A servo gearbox needs a pinion that runs in two greased plain bushes and drives a larger wheel with 2.0 N·m on its own axis. Taking the top of the lower bush as zero, the upper bush starts at 9.7 mm; each is 4 mm long with a 4.015 mm bore, and the upper one carries about 470 N. The driven wheel has 48 teeth, module 0.5, 25°, shift −0.45, stands 15 mm away and lies at 5.3 to 9.4 mm. The wheel that turns the pinion has its hub at 0.5 to 5.0 mm. The hub has a 6.7 mm counterbore, 1.5 mm deep, at its top, and below it fits the pinion's own teeth cut down to between 5.5 and 6.4 mm across. Build 1,200 a year.

The 15 mm centre distance leaves 12 teeth for the pinion, with shift +0.45. Its roots are only 5.2 mm across, too small to bore for a pin, so pinion and journals are one solid piece of 16MnCr5. It is turned, hobbed and case-hardened, then ground on journals and pilot.

The journals are 3.99 mm across and 3.8 mm long, with 0.025 mm of running play. The 470 N acts about 1.9 mm from the shoulder and bends the upper journal with some 140 MPa. Shoulders of 5 mm meet the bushes and leave 0.15 mm of end play.

The lower 4.5 mm of the toothed length is turned to 6.3 mm and enters the hub, where the teeth take the torque. Just below the full teeth, a 6.72 mm pilot centres the hub with a light press.

The model, in CadQuery:

```python
"""Second pinion. Its toothed length starts at z = 0, which is 0.5 mm above the top of the lower bush.

The heights among the constants count from the bottom of the servo's case: the lower bush ends at TOWER_TOP,
the toothed length starts at PINION_2_Z and the upper bush starts at CEILING.
"""

import math
import cadquery as cq


class Gear:
    def __init__(self, module, teeth, shift, angle=20, addendum=1):
        self.module, self.teeth, self.shift, self.angle, self.addendum = module, teeth, shift, angle, addendum


BREAK = 0.3
CEILING = 60.2
DECK = 44
TOWER_TOP = 50.5
PINION_2 = Gear(0.5, 12, 0.45, 25, 0.9)
BACKLASH = 0.02  # taken off every tooth
THRUST = 0.15
GEAR_1_Z, PINION_1_LENGTH, PINION_3_LENGTH = DECK + THRUST, 3.75, 11.85
GEAR_3_TOP = GEAR_1_Z + PINION_1_LENGTH + THRUST + PINION_3_LENGTH
PINION_2_Z = 51
STUB_2_LENGTH = 4.5
PINION_2_TOP = GEAR_3_TOP
STUB_2 = (6.4, 5.5)
PILOT_2 = (6.7, 1.5)
STUB_PLAY = 0.1
PILOT_PRESS = 0.02
GEAR_BREAK = 0.15
JOURNAL_2_D, JOURNAL_2_SHOULDER, JOURNAL_2_LENGTH, JOURNAL_PLAY = 4, 5, 3.8, 0.01
PLAY_UNDER_2 = 0.05
PLAY_OVER_2 = 0.1


def tip_radius(gear):
    return gear.module * (gear.teeth / 2 + gear.shift + gear.addendum)


def root_radius(gear):
    return gear.module * (gear.teeth / 2 + gear.shift - 1.25)


def gear_outline(workplane, gear, thinned=BACKLASH):
    """Involute teeth with round roots; the first tooth points along +X."""
    module, teeth, shift, alpha = gear.module, gear.teeth, gear.shift, math.radians(gear.angle)
    base, tip, root = module * teeth / 2 * math.cos(alpha), tip_radius(gear), root_radius(gear)
    foot = max(base, root + 0.22 * module)
    thickness = module * (math.pi / 2 + 2 * shift * math.tan(alpha)) - thinned

    def flank(radius):
        roll = math.acos(base / radius)
        return math.degrees(thickness / (module * teeth) + math.tan(alpha) - alpha - math.tan(roll) + roll)

    def at(radius, turn):
        return (radius * math.cos(math.radians(turn)), radius * math.sin(math.radians(turn)))

    radii, pitch = [foot + (tip - foot) * k / 4 for k in range(5)], 360 / teeth
    for turn in (k * pitch for k in range(teeth)):
        workplane = (
            workplane
            .spline([at(r, turn - flank(r)) for r in radii])
            .threePointArc(at(tip, turn), at(tip, turn + flank(tip)))
            .spline([at(r, turn + flank(r)) for r in reversed(radii)])
            .threePointArc(at(root, turn + pitch / 2), at(foot, turn + pitch - flank(foot)))
        )
    return workplane.close()


def section(points):
    """Half section of a round piece from (radius, height) points."""
    return cq.Workplane("XZ").polyline(points).close()


def pinion_profile(gear, length, stub, pilot, stub_length):
    """Outside of a pinion whose lower end is turned down in two steps to take a wheel."""
    tip = tip_radius(gear)
    short, ground, step = (stub[0] - STUB_PLAY) / 2, (pilot[0] + PILOT_PRESS) / 2, stub_length - pilot[1]
    return [(short - GEAR_BREAK, 0), (short, GEAR_BREAK), (short, step), (ground, step + ground - short), (ground, stub_length),
            (tip, stub_length), (tip, length - GEAR_BREAK), (tip - GEAR_BREAK, length)]


def second_pinion_profile():
    journal, shoulder = (JOURNAL_2_D - JOURNAL_PLAY) / 2, JOURNAL_2_SHOULDER / 2
    low, high = TOWER_TOP + PLAY_UNDER_2 - PINION_2_Z, CEILING - PLAY_OVER_2 - PINION_2_Z
    start, end = low - JOURNAL_2_LENGTH, high + JOURNAL_2_LENGTH
    return [(0, start), (journal - BREAK, start), (journal, start + BREAK), (journal, low), (shoulder, low), (shoulder, 0),
            *pinion_profile(PINION_2, PINION_2_TOP - PINION_2_Z, STUB_2, PILOT_2, STUB_2_LENGTH),
            (shoulder, PINION_2_TOP - PINION_2_Z), (shoulder, high), (journal, high), (journal, end - BREAK), (journal - BREAK, end),
            (0, end)]


def tooth_gaps(gear, bottom, top):
    """What the hob takes away between two heights."""
    ring = cq.Workplane("XY", origin=(0, 0, bottom)).circle(tip_radius(gear) + 1)
    return gear_outline(ring, gear).extrude(top - bottom)


result = (
    section(second_pinion_profile())
    .revolve(360, (0, 0), (0, 1))
    .cut(tooth_gaps(PINION_2, -1, PINION_2_TOP - PINION_2_Z + 1))
)
```
